- Keeps a gear from creeping off the end of its shaft, held by one central M8 screw.
- The same part is used in four places in one machine.
- Three places: pinions with a 24 mm keyed bore and a flat end face at least 42 mm across.
- Fourth place: a bevel gear with a 35 mm keyed bore, whose end face lies in a round recess of 44 mm.
- In the fourth place the shaft ends 1 mm below the gear's face.
- Axial force under 500 N; the gears' main thrust goes elsewhere.
- Runs in grease.
- 800 a year.

The bevel gear sets the outside diameter. The washer must enter a 44 mm recess and still bear on metal round a 35 mm bore. At 42 mm it has 1 mm of play all round and 3.5 mm of bearing width, except at the keyway. On the pinions the end face carries it from the 24 mm bore out to its rim.

The bore is 9 mm, the usual clearance for M8.

A standard M8 washer would drop into these bores, so the part is cut specially. It is 5 mm thick because it spans the 35 mm bore with the screw's head in the middle. At 500 N it sees only about 35 MPa, at the edge of its hole, but about 3.4 kN of screw tension would bring S235 to its yield there. The screw is therefore tightened to only 4 N m, which gives about 2.5 kN and 170 MPa, and secured with thread lock.

Flat, round and without close fits, it is simply laser-cut from mild steel sheet.

The part in CadQuery (millimetres):

```python
"""End washer."""

import cadquery as cq

WASHER_D = 42
WASHER_T = 5
CLEAR = {3: 3.4, 4: 4.5, 5: 5.5, 6: 6.6, 8: 9, 10: 11, 12: 13.5, 16: 17.5, 20: 22}

bore = CLEAR[8]
d = WASHER_D
length = WASHER_T

result = cq.Workplane("XY").circle(d / 2).circle(bore / 2).extrude(length)
```
